- Insulates the winding from the iron in one slot of a motor stator.
- Datum: the motor's axis, measured out along the slot's centreline. The slot's half section runs from the tooth tip at (50.7, 2.0) mm to (52.0, 6.7) and on to the floor corner at (74.7, 12.8). All corners beyond the tooth tip have 1 mm radii.
- The iron is 70 mm long. Plastic cheeks cross the slot's ends 3.9 mm beyond it.
- Wire of 0.9 mm is wound directly against the liner, on a DC link of up to 650 V. At least 4 mm of creepage is needed from wire to iron at the ends.
- After winding, a plastic wedge with a head 7 mm wide is slid in endwise between the lips and the wire. It rests on the lips and shuts the slot's mouth.
- Winding up to 155 °C; impregnated with resin afterwards.
- 36,000 a year.

Every 0.1 mm of insulation takes room from copper, so a film suits the slot better than a moulded sleeve. I use class F polyester film with aramid facing, 0.3 mm thick, cut on a steel-rule die and folded hot over a form. The cutting tool is cheap, and the folds hold their shape.

- **Length:** 78.4 mm stands 4.2 mm out of each end of the iron. It needs the cheeks' undersides 4.4 mm from the iron, which leaves 0.2 mm free at each end. The liner can slide by that much, and the worst end then has 4.0 mm. With the film's 0.3 mm edge, that makes a creepage path of 4.3 mm, which leaves 0.3 mm for variation in the cut and the stack. A 77.4 mm liner under cheeks at 3.9 mm would have its 4 mm only while it lay centred, and 3.5 + 0.3 = 3.8 mm once it slid, which is 0.2 mm short.
- **Cheeks:** at 3.9 mm they leave only 77.8 mm between them, too little for this liner. I have asked the designer of the plastic end caps to move the cheeks' undersides out to 4.4 mm, and the floor that carries the wire over the tooth's end from 5 to 5.5 mm. With the floor's 1 mm edge radius, the wire then starts to bend 4.5 mm from the iron, beyond the film's end even when the liner has slid. Both caps must change before this liner fits. The model doesn't include the cheeks.
- **Section:** it follows both side walls and the floor. The outer fold radius of 1 mm matches the slot's corners.
- **Lips:** each turns in 4.7 mm under the tooth tip, whose face is 4.9 mm long. The wire is covered there, and the slot's mouth stays open for winding. The open side also lets the liner be pinched, slid in endwise and released.

CAD program (FreeCAD, mm):

```python
"""Slot liner."""

import math
import FreeCAD as App
import Part
from FreeCAD import Vector

STACK_L = 70
TEETH = 12
TOOTH_W = 14
SHOE_U = 52
TIP_U = 49.5
SLOT_MOUTH, SLOT_FLOOR, SLOT_R = 4, 74.7, 1
LINER_T, LINER_LIP, LINER_OVER = 0.3, 4.7, 4.2          # it stands out of the stack at both ends, for 4 mm of creepage from wire to iron even when it has slid 0.2 to a cheek
LINER_L = STACK_L + 2 * LINER_OVER
TOOTH_PITCH = 360 / TEETH


def slot_corners(inset=0.0):
    """Half of a slot about +x, from the shoe's tip to the slot's floor; inset moves its walls inward."""
    half = math.radians(TOOTH_PITCH / 2)

    def in_slot(u, v):
        return (u * math.cos(half) + v * math.sin(half), v * math.cos(half) - u * math.sin(half))

    side = TOOTH_W / 2
    tip = (TIP_U, (TIP_U * math.sin(half) - SLOT_MOUTH / 2) / math.cos(half))
    slope = math.atan2(SHOE_U - TIP_U, tip[1] - side)
    shift = (inset * math.cos(slope), inset * math.sin(slope))
    knee = SHOE_U + shift[0] - (inset - shift[1]) * math.tan(slope)
    root = (SLOT_FLOOR - inset - (side + inset) * math.sin(half)) / math.cos(half)
    return [in_slot(tip[0] + shift[0], tip[1] + shift[1]), in_slot(knee, side + inset), in_slot(root, side + inset)]


def both_sides(half):
    return [Vector(x, y, 0) for x, y in half] + [Vector(x, -y, 0) for x, y in half[::-1]]


def liner_corners(inset):
    tip, knee, *rest = slot_corners(inset)
    full = math.dist(*slot_corners()[:2])
    cut = (full - LINER_LIP) / math.dist(tip, knee)
    return both_sides([(tip[0] + (knee[0] - tip[0]) * cut, tip[1] + (knee[1] - tip[1]) * cut), knee, *rest])


def fillet_polyline(points, radius):
    """Edges of an open polyline with its inner corners rounded."""
    edges = []
    start = points[0]
    for before, corner, after in zip(points, points[1:], points[2:]):
        a = (before - corner).normalize()
        b = (after - corner).normalize()
        half = a.getAngle(b) / 2
        reach = radius / math.tan(half)
        middle = corner + (a + b).normalize() * (radius / math.sin(half) - radius)
        arc_start, arc_end = corner + a * reach, corner + b * reach
        edges.append(Part.LineSegment(start, arc_start).toShape())
        edges.append(Part.Arc(arc_start, middle, arc_end).toShape())
        start = arc_end
    edges.append(Part.LineSegment(start, points[-1]).toShape())
    return edges


outer, inner = liner_corners(0), liner_corners(LINER_T)
profile = Part.Wire(
    fillet_polyline(outer, SLOT_R)
    + [Part.LineSegment(outer[-1], inner[-1]).toShape()]
    + fillet_polyline(inner[::-1], SLOT_R - LINER_T)
    + [Part.LineSegment(inner[0], outer[0]).toShape()]
)
liner = Part.Face(profile).extrude(Vector(0, 0, LINER_L))

result = liner
Part.show(result)
```
